A 50 mm loudspeaker of 18 g lies face down on a foam ring in the back of a toy's head. Hold it there by its magnet.

Datum: the exposed face of the magnet, on the speaker's axis, pointing away from the speaker. The magnet is 22 in diameter and 5 high. Two bosses, 4.2 in diameter, end level with the magnet's face at 31 to either side; they take 2 x 6 screws. The solder tags sit 19 below the axis and must stay free for the leads. About 15 mm above the datum is clear.

The worst load is a drop onto the toy's face: at 500 g the speaker pushes against your part with 88 N. It must also keep the foam squeezed for years, or the speaker buzzes. One per toy, 50,000 toys a year.

The part is a bridge loaded in the middle, 62 between screws. 88 N gives 88 x 62 / 4 = 1,360 N mm. A flat strip thick enough for that would sink and cool slowly, so I mould a 1.6 plate in ABS with two ribs, 1.4 thick and 8 high, along its length. At mid-span the section modulus is about 60 mm³, which gives some 23 MPa at the rib tips, a safe level for ABS in a short shock. The ribs also keep the bridge from sagging under the foam's steady push.

The plate is 12 wide, so the solder tags stay open, and it widens to a disc over the magnet. A collar 2 mm deep drops round the magnet with 0.2 clearance and keeps the speaker from shifting sideways. Magnet and bosses are level, so the underside is flat apart from that collar, and the tool needs no slides.

The part in OpenSCAD (millimetres):

```openscad
// Speaker clamp. A ribbed bridge over the magnet. z = 0 lies on the magnet and the bosses.

$fn = 96;

DRAFT = 0.6;
SMALL_CLEAR = 2.2;
MAGNET = [22, 5];
CLAMP_SCREW_X = 31;
CLAMP_T = 1.6;
CLAMP_W = 12;
CLAMP_RIB = [1.4, 8];

eps = 0.01;

module rounded_rectangle(size, r) {
    offset(r = r)
        square([size[0] - 2 * r, size[1] - 2 * r], center = true);
}

module plate() {
    linear_extrude(height = CLAMP_T)
        difference() {
            union() {
                rounded_rectangle([2 * CLAMP_SCREW_X + 8, CLAMP_W], 2);
                circle(r = MAGNET[0] / 2 + 1.6);
            }
            for (x = [-CLAMP_SCREW_X, CLAMP_SCREW_X])
                translate([x, 0])
                    circle(d = SMALL_CLEAR);
        }
}

module magnet_ring() {
    translate([0, 0, -2])
        linear_extrude(height = 2 + eps)
            difference() {
                circle(r = MAGNET[0] / 2 + 1.3);
                circle(r = MAGNET[0] / 2 + 0.2);
            }
}

// Drafted on all four sides.
module rib() {
    length = 2 * CLAMP_SCREW_X + 4;
    inset = CLAMP_RIB[1] * tan(DRAFT);
    linear_extrude(height = CLAMP_RIB[1],
                   scale = [1 - 2 * inset / length, 1 - 2 * inset / CLAMP_RIB[0]])
        square([length, CLAMP_RIB[0]], center = true);
}

union() {
    plate();
    magnet_ring();
    for (side = [-1, 1])
        translate([0, side * (CLAMP_W - 3) / 2, CLAMP_T])
            rib();
}
```
